Four swinging arms carry a mower's cutting deck, 47 kg with its engine. In the end of each arm is a pressed-in, oil-soaked bronze bush: bore 16.04, 12 long over its flange. A lug on the deck, 6 thick, holds the joint with an M10 x 40 bolt, tightened to 45 N m (about 22 kN), and a lock nut 11.4 high. A heavy washer, 4 thick, lies at each side of the bush.

What's missing is the journal on which the bush turns. The bolt must clamp hard without pinching the arm. Welding scatters arms and lugs sideways by up to 0.5 mm either way. Allow 700 N across the joint, for jolts with two arms carrying. The arm swings 40° when the cutting height changes. Dust and wet grass. 2,000 a year.

The bolt should clamp washer, journal, washer and lug into one solid stack, with the bush free between the washers. That makes the journal a sleeve slightly longer than the bush: 13 against 12, which leaves the 0.5 mm of float each way that the welding needs. The stack is then 6 + 4 + 13 + 4 + 11.4 = 38.4, and the 40 mm bolt still fills its nut.

The outside is 15.95, so it runs with 0.09 of clearance. At 700 N the bush sees 700 / (16 × 12) = 3.6 MPa, light for oiled bronze.

The bore is 10.5. With a 0.3 chamfer the end faces keep about 98 mm², and 22 kN puts 225 MPa on them. Cold-drawn free-cutting bar stands that and turns cheaply. The ends are faced square, because they set how true the washers lie. Zinc keeps rust out of the bush.

The part in FreeCAD (millimetres):

```python
"""Hanger sleeve."""

import FreeCAD as App
import Part
from FreeCAD import Vector

Z = Vector(0, 0, 1)
PIVOT_D = 16
PIVOT_FIT = 0.05
PIVOT_HOLE = 10.5
BUSH_L = 12
HANGER_PLAY = 0.5
HANGER_SLEEVE_L = BUSH_L + 2 * HANGER_PLAY


def turned(*profile):
    """Revolves a profile of (radius, z) about an upright axis."""
    points = [Vector(r, 0, z) for r, z in profile]
    face = Part.Face(Part.makePolygon(points + points[:1]))
    return face.revolve(Vector(0, 0, 0), Z, 360)


length = HANGER_SLEEVE_L

bore, outer = PIVOT_HOLE / 2, (PIVOT_D - PIVOT_FIT) / 2
sleeve = turned((bore, 0), (outer - 0.3, 0), (outer, 0.3), (outer, length - 0.3), (outer - 0.3, length), (bore, length))

result = sleeve
Part.show(result)
```
